Background: the middle joint of a robot gripper's finger bends 60° about a fixed steel pin, with a return spring on each side.

Requirements:
- The moving phalanx is an aluminium plate 4 mm thick with a 6 mm bore. It must stay centred between two side plates whose inner faces are 13 mm apart.
- The pin is 3.94 mm in diameter and runs through both side plates.
- A torsion spring, 7.6 mm inside, lies in the space on each side of the phalanx and needs something to sit on.
- Load across the joint is up to 150 N, and side knocks on the fingertip try to twist the phalanx on its pin.
- Dry, no regular greasing; 200,000 movements between overhauls.
- Three per gripper, 600 a year.

A bearing only as long as the 4 mm phalanx would let it rock sideways, so the bush fills almost the whole gap between the side plates: 12.8 mm, leaving 0.2 mm to turn freely. That also centres the phalanx and keeps the pressure at 150 / (4 × 12.8) = 3 MPa, easy for the oil-filled sintered bronze it is made of. Solid phosphor bronze would carry that too, but does not lubricate itself, and 200,000 movements of 60° rub the bush over some 420 m of pin: without grease it would wear and loosen the joint. Sharp tools, used without coolant, keep the pores of the bore open and the oil in them.

Its outside has three steps. A 5.9 mm nose slips through the phalanx's bore, the next 4 mm at 6.03 mm is the press fit, and a 7 mm head stops it. Nose and head each stand out 4.4 mm, so the phalanx sits in the middle. Both pass inside the 7.6 mm springs and carry them.

All steps can be turned from the nose's end, with the bore finished to 4 mm in the same chucking by a sharp boring tool, as a reamer would smear the pores shut, and the piece is then parted off. A short taper leads the press fit in.

The part in FreeCAD (millimetres):

```python
"""Knuckle bush, of oil-filled sintered bronze."""

import FreeCAD as App
import Part
from FreeCAD import Vector

LEAD_IN = 0.3
PLAY = 0.05
PRESS = 0.03
PIN_D = 4  # the bush's bore: finished by a sharp boring tool, not reamed, to keep its pores open
BUSH_D = 6
BUSH_HEAD_D = 7
CORE_W = 13
MIDDLE_T = 4
BUSH_L = CORE_W - 4 * PLAY


def section(profile):
    """A turned piece's half section from its (radius, z) corners."""
    points = [Vector(r, 0, z) for r, z in profile]
    return Part.Face(Part.makePolygon(points + points[:1]))


def tube(d, bore, length, edge=0.2):
    return [(bore / 2, 0), (d / 2 - edge, 0), (d / 2, edge), (d / 2, length - edge), (d / 2 - edge, length), (bore / 2, length)]


def flanged(d, bore, length, flange_d, flange_t, edge=LEAD_IN):
    """A bush from its nose to the back of its flange."""
    return [*tube(d, bore, length, edge)[:3], (d / 2, length), (flange_d / 2, length), *tube(flange_d, bore, length + flange_t)[3:]]


def turned(profile):
    return section(profile).revolve(Vector(0, 0, 0), Vector(0, 0, 1), 360)


def joint_bush_profile(seat):
    """The nose slips through the bore; the head sets the depth. Both carry a spring."""
    stand, nose = (BUSH_L - seat) / 2, BUSH_D - 2 * PLAY
    return [*tube(nose, PIN_D, BUSH_L, LEAD_IN)[:3], (nose / 2, stand - LEAD_IN), ((BUSH_D + PRESS) / 2, stand), *flanged(BUSH_D + PRESS, PIN_D, stand + seat, BUSH_HEAD_D, stand)[3:]]


KNUCKLE_BUSH_PROFILE = joint_bush_profile(MIDDLE_T)


def make_knuckle_bush():
    return turned(KNUCKLE_BUSH_PROFILE)


result = make_knuckle_bush()
Part.show(result)
```
